One sheet of one stator tooth. Twelve teeth close into a ring, 35.94 mm outside and 20.6 mm in the bore, welded at the outer seams and bonded into a housing. Each tooth's stack is 35.7 mm long and has 102 sheets, so we use 61.2 million a year.

Measured from the motor's axis:
- A ten-pole rotor, 20 mm across, puts about 1 T in the gap and turns at up to 6000 rpm.
- The coil is wound on the single tooth and lies between 11.4 and 15.55 mm.
- Each end insulator has a 1 mm locating peg at 16.3 mm, and a recess 3.5 × 1.3 mm, 0.7 mm deep, centred at 13.5 mm.

Peak torque is 0.95 N m for the ring. Stacks must leave the press whole, and neighbouring teeth must line up by themselves.

At 6000 rpm ten poles give 500 Hz, so the sheet is 0.35 mm low-loss M270-35A. At this number only a progressive die makes sense, and it also does the stacking: two 1 mm pegs, half-sheared 0.2 mm deep at 12.5 and 14.5 mm, lock each sheet into the next. If every sheet had pegs, though, each stack would also lock to the one before it in the die, and none would come out by itself. So one sheet in 102, the one at the end where the pegs would stand out, has two 1 mm through holes in place of its pegs, from punches that come in on every 102nd stroke. Its neighbour's pegs lock into these holes, and as they are shorter than the sheet is thick, nothing stands out of the stack and the insulator's recess stays empty. The model builds this sheet as `end_sheet`, and the other 101 as `result`.

The tooth is 3 mm wide. Even if its whole 5.3 mm share of the gap carried 1 T, it would see 1.8 T. The yoke is 2.3 mm deep on the centreline and carries only half of a tooth's flux, at most 2.65 mm × 1 T, but it has narrower places: the 1.4 mm at the seams, inside the weld's cuts, would see 1.9 T, and the 1.15 mm between the peg's hole and each slot corner 2.3 T. The steel saturates at about 2 T, so only some 2 × 1.15 mm × 2 T = 4.6 mm T of the tooth's 5.3 gets past the hole. Peak torque takes 3.5 mm T, with four coils of 38 turns in series and 6.9 A at the crest: 0.95 N m / (1.5 × 5 pole pairs × 6.9 A × 152 turns × 0.966 × 35.7 mm). So the yoke is deep enough. The tip spans 24° of the 30° pitch, which leaves a slot mouth of 1.1 mm; the coil is already on, so no needle has to pass.

A 0.3 mm radius rib on one edge lies in the next tooth's groove and lines up the ring. The outer corners are cut by 0.3 mm to take the weld. A 1.05 mm hole receives the insulator's peg.

The model, in OpenSCAD:

```openscad
// Lamination. Two half-sheared pegs lock each sheet into the next as the die stacks them.

$fn = 96;

SLOTS = 12;
SHEET_T = 0.35;
STATOR_D = 36;
STATOR_PLAY = 0.06;
STATOR_BORE = 20.6;
TOOTH_W = 3;
TOOTH_ROOT = 15.7;
TOOTH_NECK = 11.1;
TIP_ANGLE = 12;
TIP_H = 0.5;
RIB_AT = 17;
RIB_R = 0.3;
WELD_CORNER = 0.3;
PEG_AT = 16.3;
PEG_HOLE = 1.05;
INTERLOCKS = [12.5, 14.5];
INTERLOCK_D = 1;
INTERLOCK_H = 0.2;

ARC_STEPS = 32;
eps = 0.01;

function polar(r, angle) = [r * cos(angle), r * sin(angle)];

function lean(height, angle) = height * tan(angle);

function arc(r, from, to, center = [0, 0]) =
    [for (i = [0:ARC_STEPS]) center + polar(r, from + (to - from) * i / ARC_STEPS)];

// One T of twelve, its tooth along X; the rib on one edge lies in the next one's groove, and the cut corners take the weld.
module lamination_outline() {
    seam = 180 / SLOTS;
    back = (STATOR_D - STATOR_PLAY) / 2;
    bore = STATOR_BORE / 2;
    root_r = SHEET_T / 2;
    weld_angle = WELD_CORNER / back * 180 / PI;

    flank = concat(
        [polar(back - WELD_CORNER, seam), [TOOTH_ROOT, lean(TOOTH_ROOT, seam)]],
        arc(root_r, 0, -90, [TOOTH_ROOT - root_r, TOOTH_W / 2 + root_r]),
        [[TOOTH_NECK, TOOTH_W / 2], polar(bore + TIP_H, TIP_ANGLE)]
    );

    difference() {
        union() {
            polygon(concat(
                arc(back, -seam + weld_angle, seam - weld_angle),
                flank,
                arc(bore, TIP_ANGLE, -TIP_ANGLE),
                [for (i = [len(flank) - 1:-1:0]) [flank[i].x, -flank[i].y]]
            ));
            translate(polar(RIB_AT, -seam))
                circle(RIB_R);
        }
        translate(polar(RIB_AT, seam))
            circle(RIB_R + 0.02);
    }
}

// The end sheet of a stack, one in 102, has through holes in place of its pegs, so that the stack doesn't lock to the one before it in the die.
module lamination(end = false) {
    difference() {
        union() {
            linear_extrude(SHEET_T)
                lamination_outline();
            if (!end)
                for (x = INTERLOCKS)
                    translate([x, 0, SHEET_T - eps])
                        cylinder(d = INTERLOCK_D, h = INTERLOCK_H + eps);
        }
        translate([PEG_AT, 0, -eps])
            cylinder(d = PEG_HOLE, h = SHEET_T + 2 * eps);
        for (x = INTERLOCKS)
            translate([x, 0, -eps])
                cylinder(d = INTERLOCK_D, h = eps + (end ? SHEET_T + eps : INTERLOCK_H));
    }
}

lamination();
```
